- Four of these hang a lid's heater plate under a steel carrier and limit how far it can yield.
- Datum: the heater plate's top face, at 105 °C.
- An M3 stud rises 27 mm from it at each hanger.
- The carrier is 2 mm thick. With the heater hanging free, its underside is 17.5 mm above the datum; each stud passes through the middle of a 5.5 mm hole.
- A pressure spring, 7 mm inside, stands round each hanger between plate and carrier. It is solid at 10 mm.
- The free position must not depend on how hard anything is tightened, as it sets the springs' preload.
- The heater yields upwards by 4.5 mm, then must stop firmly.
- Worst load at that stop: 250 N over the four.
- 6,000 a year.

One stepped sleeve over each stud sets both ends of the heater's travel. A nut and washer clamp it to the plate, so its length alone fixes the free position: 17.5 + 2 = 19.5 mm. The washer then rests on the carrier, and tightening harder changes nothing.

The upper part is 5 mm across and slides in the carrier's 5.5 mm hole. The foot is 6.5 mm, too wide for that hole but still free inside the spring. Its shoulder is 13 mm above the plate, so it meets the carrier after 17.5 - 13 = 4.5 mm, with the spring still 3 mm from solid.

At worst each shoulder takes 62.5 N on a ring of 9.4 mm², or 6.6 MPa.

It is turned from 6.5 mm stainless 303 bar, and the foot keeps the bar's size. Stainless steel also leads less heat from the plate into the carrier than plain steel would. The bore is 3.2 mm, to clear the stud.

The part in CadQuery (millimetres):

```python
"""Hanger. Its shoulder meets the carrier before the spring is solid."""

import cadquery as cq

STEEL = 2
HANGER_D = 5
HANGER_STOP = 6.5
KNOB_Z = 51
CAM_FLATS = [8, 12, 19, 27.5]  # from the axis of the lid's knob down to the carrier's low middle, at each setting; the first is open, with the heater hanging free
CARRIER_Z = KNOB_Z - CAM_FLATS[0] - STEEL
WING_RISE = 12
WING_Z = CARRIER_Z + WING_RISE
HEATER_T = 3
HEATER_Z = 32.5
HEATER_TOP = HEATER_Z + HEATER_T
HEATER_TRAVEL = 4.5  # from 47 N to 85 N at the hangers' shoulders
HANGER_L = WING_Z + STEEL - HEATER_TOP
HANGER_BORE = 3.2
HANGER_STEP = HANGER_L - STEEL - HEATER_TRAVEL

result = (
    cq.Workplane("XY")
    .circle(HANGER_STOP / 2)
    .extrude(HANGER_STEP)
    .faces(">Z")
    .workplane()
    .circle(HANGER_D / 2)
    .extrude(HANGER_L - HANGER_STEP)
    .faces(">Z")
    .workplane()
    .hole(HANGER_BORE)
)
```
